A leg boom on a traction chair plugs on to this part, and must come off again for transport. We build 120 chairs a year.

The datum is the top face of a 6 mm stainless plate. The plate has a 28 mm hole, bevelled to 33 mm on its underside, and your part is fixed in it for good. Directly beneath stands a tube with a 33.4 mm bore, so nothing under the plate may reach outside that.

The boom is a tube bored 31 mm for 173 mm from its foot, which rests on the plate. Two M8 x 20 screws come through its 5.7 mm wall from behind, 50 and 130 mm above the datum. Swinging legs twist the joint with 228 N m, and their weight bends it at the plate with 170 N m.

This is a solid bar of stainless 304, turned between chuck and centre, so it welds to the plate without a change of metal.

The upper part is 30.8 mm in diameter, 0.2 under the boom's bore, and 170 mm long, which stops 3 mm short of the bore's end. A tapered tip leads the boom on.

Below, a neck of 27.8 mm goes through the plate and stands 4 mm out underneath. There the bevel is filled and a small fillet laid, inside the lower tube's bore. The shoulder sits on the plate and sets the height.

The neck is the weakest section. Bending gives 170,000 / 2,109 = 81 MPa and twist 54 MPa of shear, together about 124 MPa if both peak at once.

Two blind M8 threads, 17 mm long, take the screws. If friction gave no help, the twist would put 7.4 kN of shear on each, so they must be well tightened.

The part in OpenSCAD (millimetres):

```openscad
// Spigot.

$fn = 96;

SPIGOT_D = 30.8;
SPIGOT_LENGTH = 170;
SPIGOT_NECK = 27.8;
SPIGOT_NECK_LENGTH = 10;  // it stands through the rest plate, and is welded underneath
BOOM_BOLTS = [50, 130];  // above the boom's foot
PITCH = 1.25;  // M8
eps = 0.01;

// A blind tapped hole along +z, with its thread's size as d; thread is the thread's length.
module blind_tap(d, thread) {
    translate([0, 0, -eps]) {
        cylinder(d = d, h = thread + eps);
        cylinder(d = d - PITCH, h = thread + 3 * PITCH + eps);
    }
}

// A piece revolved about z from its (radius, height) corners.
module turned(profile) {
    rotate_extrude() polygon(profile);
}

r = SPIGOT_D / 2;
neck = SPIGOT_NECK / 2;
foot = -SPIGOT_NECK_LENGTH;

difference() {
    turned([
        [0, foot],
        [neck - 0.5, foot],
        [neck, foot + 0.5],
        [neck, 0],
        [r, 0],
        [r, SPIGOT_LENGTH - 3],
        [r - 1.5, SPIGOT_LENGTH],
        [0, SPIGOT_LENGTH]
    ]);

    for (s = BOOM_BOLTS)
        translate([-r, 0, s]) rotate([0, 90, 0]) blind_tap(8, 17);
}
```
